Front half of a toy astronaut's round helmet, which a child turns ±30° by hand. Datum: the head's centre, y up, z forward. The rear half meets it at z = 0 and will be made to suit.

Requirements:
- Hold a domed visor, Ø36.2, with a Ø38.2 flange 1.2 thick whose front face lies at z = 11.4. A Ø38.2 mask lies behind it. Both rims are notched for Ø5.1 at x ±14.6, y 14.6.
- Hold half of each ear disc: Ø18 on the x axis, with a Ø20.2 flange inside x = ±20.75.
- Turn in the torso's neck: a Ø16.7 hole in a 3 mm wall whose top is at y = −21.8. The head must stay where it is turned.
- Let three 0.9 mm leads through the neck.
- Take 30 N on the head from any side, and falls from a table.
- 100,000 a year.

Everything here is trapped between two halves, so the half must draw straight forward and still hold visor, ears and neck. I mould it in ABS, which takes falls well.

The shell is a ball of 24 mm radius with a 1.6 wall. Its front is cut flat at z = 13 and opened to Ø36.4. The lip left behind the cut, 1.6 thick, stops the visor's flange.

Below is half of a Ø16.4 neck peg. A flange of about Ø20 inside the torso keeps the head on. A groove of Ø14.3 leaves 1.2 under the torso's hole, so a rubber ring of 1.5 cord is squeezed by a fifth and holds the head's position. The peg's Ø11 bore passes the leads. Nothing joins the peg's two halves at the neck, so 30 N on the crown from the front hangs on this half's flange alone. The crown is 46 above the neck, and the flange pulls 18 from where the head bears at the back: 30 × 46 / 18 = 77 N. That pulls and bends the half ring at the groove to about 12 MPa, where ABS stands about 40.

Two Ø4.4 screw bosses pass through the notches. They stand 1.2 past the seam, so that their tips locate the rear half. The screws enter from behind, out of sight.

The part in CadQuery (millimetres):

```python
"""Helmet front."""

import math
import cadquery as cq

DRAFT = 1.5
CORE_DRAFT = 0.6
TOP = 40  # clear above every half shell
PILOT_D, BOSS_D = 1.75, 4.4
SPIGOT = 1.2  # each boss enters its well, which locates the halves
BEARING_T = 3.0
END_PLAY = 0.15
LAND, FLANGE_T, FLANGE_LAP, GLAND = 1.3, 1.6, 1.8, 1.05
NECK_PEG_D = 16.4
HEAD_Z, HELMET_R, HELMET_WALL = 235, 24, 1.6
BEZEL_Z = 13
VISOR_D = 36.2
EAR_X = 22.9
EAR_RING_R = 12
EAR_D = 18
EAR_SEAT = 20.75
NECK_Z = 213.2
HELMET_SCREW_R, HELMET_SCREW_ANGLES = 20.7, (45, 135)


def tan(degrees):
    return math.tan(math.radians(degrees))


def polar(r, degrees):
    return r * math.cos(math.radians(degrees)), r * math.sin(math.radians(degrees))


def post(at, d, z0, z1, angle=-CORE_DRAFT):
    """A round boss or hole, d across at z0: it widens toward z1, or narrows if the angle is positive."""
    plane, length = cq.Plane((at[0], at[1], z0), (0.6, 0.8, 0), (0, 0, 1)), z1 - z0
    return cq.Solid.makeCone(d / 2, d / 2 - length * tan(angle), length).moved(cq.Location(plane))


def turned(profile):
    """A profile (radius, along) revolved about Y, over the half above the seam."""
    return cq.Workplane("XY").polyline(profile).close().revolve(180, (0, 0, 0), (0, -1, 0))


def pilot(at, z0, z1):
    lead_in = [(0, z0 - 1), (PILOT_D / 2 + 0.3, z0 - 1), (PILOT_D / 2 + 0.3, z0), (PILOT_D / 2, z0 + 0.4),
               (PILOT_D / 2 - (z1 - z0 - 0.4) * tan(CORE_DRAFT), z1), (0, z1)]
    return cq.Workplane("XZ").polyline(lead_in).close().revolve(360, (0, 0, 0), (0, 1, 0)).translate((at[0], at[1], 0))


def peg(d, collar, root):
    """Half of a friction pivot along +Y, from the near face of its bearing wall: collar, land, groove for the rubber ring, and flange."""
    r, cone = d / 2, tan(2)
    flange, back = r + FLANGE_LAP, BEARING_T + END_PLAY
    return turned([(0, -root), (collar, -root), (collar, -END_PLAY - collar * cone), (r, -END_PLAY - r * cone),
                   (r, LAND - 0.2), (r - GLAND, LAND - 0.1), (r - GLAND, back + (r - GLAND) * cone),
                   (flange, back + flange * cone), (flange, back + FLANGE_T + 0.2),
                   (0, back + FLANGE_T + 0.2 + flange * cone)])


def bore(d, y0, y1):
    """A hole along Y whose axis lies in the seam."""
    return cq.Workplane(cq.Plane((0, y0, 0), (0, 0, -1), (0, 1, 0))).circle(d / 2).extrude(y1 - y0)


def below(body, z):
    """The part of the body under height z."""
    return body.split(cq.Face.makePlane(100, 100, (0, 0, z), (0, 0, 1))).solids("<Z")


HELMET_SCREWS = [polar(HELMET_SCREW_R, a) for a in HELMET_SCREW_ANGLES]
NECK_Y = NECK_Z - HEAD_Z


def helmet_body(inset=0.0):
    """The ball with its two ear rings."""
    radius, ring, flat = HELMET_R - inset, EAR_RING_R - inset, EAR_X - inset
    side = flat - 2
    height = math.sqrt(radius**2 - side**2)
    ball = (
        cq.Workplane("XY")
        .moveTo(-side, 0)
        .lineTo(side, 0)
        .lineTo(side, height)
        .threePointArc((0, radius), (-side, height))
        .close()
        .revolve(180, (0, 0, 0), (1, 0, 0))
    )
    rings = (
        cq.Workplane("XY")
        .polyline([(flat + 0.2, 0), (flat - 0.5, ring), (15, ring + 1.6),
                   (-15, ring + 1.6), (-flat + 0.5, ring), (-flat - 0.2, 0)])
        .close()
        .revolve(180, (0, 0, 0), (1, 0, 0))
    )
    return ball.union(rings)


floor = NECK_Y + END_PLAY

# the room inside, less the neck's wall and the screw bosses
wall_y = floor + HELMET_WALL + 0.4
neck_wall = (
    cq.Workplane("YZ")
    .polyline([(floor - 5, -1), (wall_y, -1), (wall_y + (TOP + 1) * tan(CORE_DRAFT), TOP), (floor - 5, TOP)])
    .close()
    .extrude(20, both=True)
)
room = below(helmet_body(HELMET_WALL).cut(neck_wall), BEZEL_Z - HELMET_WALL)
for at in HELMET_SCREWS:
    room = room.cut(post(at, BOSS_D, -SPIGOT, TOP))

# the ball, flat at the neck and at the bezel
neck_face = turned([(0, -5), (20, -5), (20, 20 * tan(2) + 0.05), (0, 0.05)]).translate((0, floor, 0))
shell = below(helmet_body().cut(neck_face), BEZEL_Z).faces(">Z").edges().fillet(1.5)

neck_peg = peg(NECK_PEG_D, NECK_PEG_D / 2 + 0.6, 1.5).rotate((0, 0, 0), (0, 0, 1), 180).translate((0, NECK_Y, 0))
shell = shell.union(neck_peg).cut(room).cut(bore(NECK_PEG_D - 5.4, NECK_Y - 10, NECK_Y + 4))

for a in (90, -90):
    shell = shell.cut(bore(EAR_D + 0.2, EAR_SEAT - 1, 30).rotate((0, 0, 0), (0, 0, 1), a))

shell = shell.cut(post((0, 0), VISOR_D + 0.2, BEZEL_Z - HELMET_WALL - 0.1, TOP, -DRAFT))

# each boss's tip enters the well of the other half
for at in HELMET_SCREWS:
    shell = shell.union(post(at, BOSS_D, -SPIGOT, 0))
for at in HELMET_SCREWS:
    shell = shell.cut(pilot(at, -SPIGOT, 6.5))

result = shell
```
